Each forward stroke of an air slide ends when a riding shock absorber meets a fixed stop. The stop sits in a pocket in the housing's side and must be movable to a second, equal pocket.

Datum: the pocket's floor on its centreline, at base level. x is the direction from which the absorber comes, y points inward, z up.
- Pocket: 14.4 wide, 26 high, 8 deep, upper corners R5.5, open at the base. M5 thread in the floor at z 6.6. Nothing may stand out of the side.
- Above z 16.3 the pocket opens into a trough, from y −1.2 to 24, clear up to z 28.
- Absorber: axis at y 7, z 21.6; nose 10.6 across with an 8 mm recess for its plunger. It travels with a lug of 7.4 mm radius round it.
- The stop face lies at x 0.
- Load: 4 J over 14 mm; allow 570 N peak.

Quantity 1,500 a year.

The stop face takes a blow every cycle and sets the end position, so it is 42CrMo4, milled from flat bar, with that face induction hardened and the whole nickel plated.

The body fills the pocket with 0.05 mm of play a side, and the pocket's wall takes the thrust, not the screw. At 7.9 mm thick it stays 0.1 mm below the housing's side. The M5 head sinks 5.3 mm into it. One screw holds it in either pocket.

A finger reaches 12 mm into the trough, from z 17 to 26, in front of most of the nose. On the side that the absorber comes from, everything above z 14.3 is cut away, so the lug has room.

At the finger's root the section is 7.15 × 8.95 mm less a rounded corner, with a modulus of about 59 mm³. The absorber's axis is 7 mm out: 570 × 7 / 59 = 68 MPa, low for this steel. The inside corners of the cuts have 0.5 mm radii, because the load repeats.

CAD program (build123d, mm):

```python
"""Fixed stop."""

from build123d import *

CLEAR = {4: 4.5, 5: 5.5}
LEAD_IN = 0.3
ROOT_R = 0.5  # inside corners of hardened pieces
POCKET_W = 14.4
POCKET_H = 26
POCKET_R = 5.5
POCKET_DEPTH = 8
INSERT_PLAY = 0.05  # a side
INSERT_T = POCKET_DEPTH - 0.1
NOTCH_Z = 14.3
FINGER_L, FINGER_Z = 12, 17  # reach of the stop into the trough
INSERT_SCREW_M = 5
INSERT_SCREW_Z = 6.6
INSERT_SINK_D = 10
INSERT_SINK = 5.3
NEAR = (0, -1, 0)
FROM_TOP = (Align.CENTER, Align.CENTER, Align.MAX)


def at(normal, *point):
    """A place whose z points along the normal."""
    return Plane(point, z_dir=normal).location


def hole(d, depth, lead=0.0):
    """A hole at each current place, with a chamfer at its mouth."""
    Cylinder(d / 2, depth, align=FROM_TOP, mode=Mode.SUBTRACT)
    if lead:
        Cone(d / 2, d / 2 + lead, lead, align=FROM_TOP, mode=Mode.SUBTRACT)


def rounded_outline(corners):
    """A sketch from corners (u, v) or (u, v, radius)."""
    with BuildSketch() as sketch:
        Polygon(*[c[:2] for c in corners], align=None)
        for u, v, radius in [c for c in corners if len(c) == 3]:
            fillet(sketch.vertices().sort_by_distance((u, v, 0))[0], radius)
    face = sketch.face()
    return face if face.normal_at().Z > 0 else -face


def pocket_corners(x, play, bottom):
    """Outline (x, z) of a side pocket, or of what sits in it."""
    half, top = POCKET_W / 2 - play, POCKET_H - play
    return [(x - half, bottom), (x + half, bottom), (x + half, top, POCKET_R - play), (x - half, top, POCKET_R - play)]


def rounded_sink():
    """The counterbore of a pocket screw, with a radius at its floor."""
    with BuildPart(mode=Mode.PRIVATE) as sink:
        Cylinder(INSERT_SINK_D / 2, INSERT_SINK, align=FROM_TOP)
        fillet(sink.edges().sort_by(Axis.Z)[0], ROOT_R)
    return sink.part


def insert_body(inner_y):
    """The body with its screw hole, reaching inward to inner_y. Its origin is the pocket's floor on its centreline, at base level."""
    extrude(Plane.XZ.offset(-inner_y) * rounded_outline(pocket_corners(0, INSERT_PLAY, INSERT_PLAY)), amount=INSERT_T + inner_y)
    with Locations(at(NEAR, 0, -INSERT_T, INSERT_SCREW_Z)):
        add(rounded_sink(), mode=Mode.SUBTRACT)
        hole(INSERT_SINK_D, LEAD_IN, LEAD_IN)
        hole(CLEAR[INSERT_SCREW_M], INSERT_T)


with BuildPart() as stop:
    insert_body(FINGER_L)
    under_finger = rounded_outline([(0, 0), (FINGER_L, 0), (FINGER_L, FINGER_Z), (0, FINGER_Z, ROOT_R)])
    extrude(Plane.YZ * under_finger, amount=POCKET_W, both=True, mode=Mode.SUBTRACT)
    notch = rounded_outline([(0, NOTCH_Z, ROOT_R), (POCKET_W, NOTCH_Z), (POCKET_W, POCKET_H), (0, POCKET_H)])  # its wall is the stop face
    extrude(Plane.XZ * notch, amount=FINGER_L + INSERT_T, both=True, mode=Mode.SUBTRACT)

result = stop.part
```
